- Job: carries torque from a gear motor to a track's drive wheel on a robot that climbs trees and is carried by hand, so mass counts.
- Datum: z = 0 is the wheel-side face of the first bearing; z runs toward the motor.
- Two 12 × 24 × 6 bearings at z = 0 to 6 and 35 to 41, with a spacer between their inner rings. Inner ring shoulder: 15.8 mm.
- Wheel hub: 12 mm keyed bore, z = -18 to 0. An M5 screw and a 15 mm washer must pull it against the first bearing.
- Motor: hollow 12 mm keyed output, z = 64 to 100. Between z = 42 and 62 the shaft passes 18 mm holes.
- Keys: 4 × 4 mm.
- 10 N m at peak, 30 rpm; belt pull up to 400 N at z = 6.

Bearings, hub and motor all ask for 12 mm, so what is left to settle is the material and how the stack is clamped.

Turned 7075-T6 weighs about a third of steel. At a keyway, the circle that remains is 9.5 mm, and 10 N m gives 16 × 10,000 / (π × 9.5³) = 59 MPa of shear, far below what the alloy bears.

One collar, 15.6 mm across and 3 mm wide, stands behind the second bearing. The end screw draws hub, inner rings and spacer against it. The shaft ends 0.2 mm inside the hub's outer face, so the washer presses on the hub and not on the shaft. The collar passes the 18 mm hole and stays under the ring's shoulder.

The keyways are 14 and 20 mm long and 2.5 mm deep, milled in line. At the hub, the floor stays 1 mm clear of the M5 thread.

CAD program (build123d, mm):

```python
"""Drive shaft. The brief's datum, the wheel-side face of the first bearing, lies at z = -22 here; z runs toward the motor."""

import math
from build123d import *

PITCH = {3: 0.5, 4: 0.7, 5: 0.8, 6: 1, 8: 1.25, 12: 1.75}
BEARINGS = {"6901": (12, 24, 6, 15.8), "608": (8, 22, 7, 13.2), "6803": (17, 26, 5, 19.9), "6801": (12, 21, 5, 14.9)}
HUB_T = (-40, -22)
SPINDLE_BEARINGS = (-22, 13)
SPINDLE_W = BEARINGS["6901"][2]
SHAFT_D, SHAFT_END, KEY, KEYS = 12, 74, 4, ((-31, 14), (59, 20))  # keys: middle and length


def corners(points):
    """For each corner (x, y, radius) of an outline: where its arc starts, its middle and its end."""
    out = []
    for before, here, after in zip(points[-1:] + points[:-1], points, points[1:] + points[:1]):
        p, r = Vector(*here[:2]), here[2] if len(here) > 2 else 0
        a, b = (Vector(*before[:2]) - p).normalized(), (Vector(*after[:2]) - p).normalized()
        half = math.acos(max(-1, min(1, a.dot(b)))) / 2
        out.append((p + a * (r / math.tan(half)), p + (a + b).normalized() * (r / math.sin(half) - r), p + b * (r / math.tan(half))) if r else (p, p, p))
    return out


def shrunk(points, by):
    """An outline's points, with every edge moved inward."""
    turn = math.copysign(1, sum(a[0] * b[1] - a[1] * b[0] for a, b in zip(points, points[1:] + points[:1])))
    out = []
    for before, here, after in zip(points[-1:] + points[:-1], points, points[1:] + points[:1]):
        p, r = Vector(*here[:2]), here[2] if len(here) > 2 else 0
        a, b = (p - Vector(*before[:2])).normalized(), (Vector(*after[:2]) - p).normalized()
        p += Vector(-a.Y - b.Y, a.X + b.X) * (turn * by / (1 + a.dot(b)))
        out.append((p.X, p.Y, r and max(r - by * turn * math.copysign(1, a.cross(b).Z), 0)))
    return out


def outline(points, inset=0):
    """A sketch through points (x, y), or (x, y, radius) for a rounded corner."""
    ends, edges = corners(shrunk(list(points), inset)), []
    for (start, middle, end), (following, _, _) in zip(ends, ends[1:] + ends[:1]):
        if start != end:
            edges.append(Edge.make_three_point_arc(start, middle, end))
        if (following - end).length > 1e-6:
            edges.append(Edge.make_line(end, following))
    with BuildSketch(mode=Mode.PRIVATE) as sketch:
        make_face(edges)
    return sketch.sketch


def turned(profile, mode=Mode.ADD):
    """Revolves points (radius, z) about Z."""
    revolve(Plane.XZ * outline(profile), Axis.Z, mode=mode)


def broken(profile):
    """A profile whose points (radius, z, chamfer) are replaced by the chamfer's two ends."""
    out = []
    for before, here, after in zip(profile[-1:] + profile[:-1], profile, profile[1:] + profile[:1]):
        for other in (before, after) if len(here) > 2 else (None,):
            k = here[2] / math.dist(here[:2], other[:2]) if other else 0
            out.append(tuple(h + k * (o - h) for h, o in zip(here[:2], (other or here)[:2])))
    return out


SHAFT_START, SHAFT_COLLAR, END_THREAD = HUB_T[0] + 0.2, SPINDLE_BEARINGS[1] + SPINDLE_W, 10
DRIVE_SHAFT = broken([(0, SHAFT_START), (6, SHAFT_START, 0.5), (6, SHAFT_COLLAR), (7.8, SHAFT_COLLAR), (7.8, SHAFT_COLLAR + 3), (6, SHAFT_COLLAR + 3), (6, SHAFT_END, 0.5), (0, SHAFT_END)])


def end_hole(d, z, way, depth):
    """A tapped hole in the end of a turned piece, with the drill's run-on and point."""
    drill, bottom = (d - PITCH[d]) / 2, z + way * (depth + 3 * PITCH[d])
    turned([(0, z), (d / 2, z), (d / 2, z + way * depth), (drill, z + way * depth), (drill, bottom), (0, bottom + way * 0.6 * drill)], Mode.SUBTRACT)


with BuildPart() as shaft:
    turned(DRIVE_SHAFT)
    end_hole(5, SHAFT_START, 1, END_THREAD)
    with BuildSketch(Plane.YZ.offset(SHAFT_D / 2 - 2.5)):  # DIN 6885 keyways
        for middle, length in KEYS:
            with Locations((0, middle)):
                SlotOverall(length, KEY, rotation=90)
    extrude(amount=KEY, mode=Mode.SUBTRACT)

result = shaft.part
```
